This base carries a three-axis robot's three posts and a test fixture, and stands on a machine deck that offers 650 x 700 mm; 60 are needed a year, and it should be light, as two people lift the robot. Measured left and rearward from the front right corner, the deck's M6 screws come up 6 mm at 160 and 535 left, 40 and 580 rearward, and the 60 mm square posts, with M10 threads in their ends, stand at 30 left and 30, 310 and 590 rearward. Foot brackets point rearward from the front and middle posts, forward from the middle and rear posts, and left from the front and rear posts; each has an M8 thread in its sole 53 mm from the post's axis and takes an M8 screw from above at 95 mm, and each post can load its foot with 94 N m.

The plate must be flat, hold threads and lie on the deck with nothing sticking out below. I rout it from 12 mm aluminium 6061 tooling plate, 550 x 620 mm, and anodise it. Post and heel screws come from below in countersinks. The toe screws get M8 threads through the full 12 mm.

The deck's M6 threads are 7 mm deep. Their drill goes only 2 mm further plus its point, which leaves about 2 mm, so the top face stays unmarked.

A solid plate would weigh 11 kg. Four pockets underneath, each 165 x 265 mm and 6.5 mm deep, take out about 3 kg. They stop 175 mm from the right edge, so the metal under posts and brackets keeps its full thickness. The plate then bears on its rim, that strip and two crossing ribs, which is also easier to seat than a full face.

CAD program (FreeCAD, mm):

```python
"""Base plate."""

import math

import FreeCAD as App
import Part
from FreeCAD import Vector

PLATE_W, PLATE_L, PLATE_T = 550, 620, 12
HOST_HOLES = [(x, y) for x in (-535, -160) for y in (40, 580)]  # M6 from the host machine
HOST_RUNOUT = 2  # pitches drilled past their thread, so that the drill's point doesn't mark the top face
RELIEF_X, RELIEF_Y, RELIEF_DEPTH, RELIEF_R = ((-520, -355), (-340, -175)), ((30, 295), (325, 590)), 6.5, 6.25  # the plate stands on its rim and two ribs
POST = 60
ROW_X = -POST / 2
POST_Y = (POST / 2, PLATE_L / 2, PLATE_L - POST / 2)
FOOT_TOE = 65
FOOT_HEEL = 23
FEET = [(0, 90), (0, 180), (1, 90), (1, 270), (2, 180), (2, 270)]  # post, and the way the toe points
EDGE = 0.5
PITCH = {6: 1}
CLEARANCE = {8: 9, 10: 11}
SUNK_HEAD = 2.24  # ISO 10642
POINT = math.tan(math.radians(20))  # of a 140 degree drill


def countersunk(m, at, depth):
    d, head = CLEARANCE[m], SUNK_HEAD * m
    tools = []
    for p in at:
        tools.append(Part.makeCone(head / 2, d / 2, (head - d) / 2, p))
        tools.append(Part.makeCylinder(d / 2, depth, p))
    return tools


def tapped(m, at, depth):
    return [Part.makeCylinder(m / 2, depth, p) for p in at]


def pilot_hole(m, at, depth, runout):
    """The drill that goes before a tap."""
    d = m - PITCH[m]
    depth += runout * PITCH[m]
    tools = []
    for p in at:
        tools.append(Part.makeCylinder(d / 2, depth, p))
        tools.append(Part.makeCone(d / 2, 0, POINT * d / 2, p + Vector(0, 0, depth)))
    return tools


def block(x0, x1, y0, y1, z0, z1, r):
    box = Part.makeBox(x1 - x0, y1 - y0, z1 - z0, Vector(x0, y0, z0))
    return box.makeFillet(r, [e for e in box.Edges if e.BoundBox.ZLength > (z1 - z0) / 2])


def under(x):
    places = []
    for k, turn in FEET:
        a = math.radians(turn)
        reach = POST / 2 + x
        places.append(Vector(ROW_X + reach * math.cos(a), POST_Y[k] + reach * math.sin(a), 0))
    return places


RELIEFS = [(*across, *along) for across in RELIEF_X for along in RELIEF_Y]

plate = block(-PLATE_W, 0, 0, PLATE_L, 0, PLATE_T, 1)
plate = plate.makeChamfer(EDGE, [e for e in plate.Edges if e.CenterOfMass.z > PLATE_T - 0.01])
for span in RELIEFS:
    plate = plate.cut(block(*span, 0, RELIEF_DEPTH, RELIEF_R))

host = [Vector(x, y, 0) for x, y in HOST_HOLES]
holes = countersunk(10, [Vector(ROW_X, y, 0) for y in POST_Y], PLATE_T)
holes += countersunk(8, under(FOOT_HEEL), PLATE_T)
holes += tapped(8, under(FOOT_TOE), PLATE_T)
holes += tapped(6, host, 7)
holes += pilot_hole(6, host, 7, HOST_RUNOUT)
for hole in holes:
    plate = plate.cut(hole)

result = plate.removeSplitter()
Part.show(result)
```
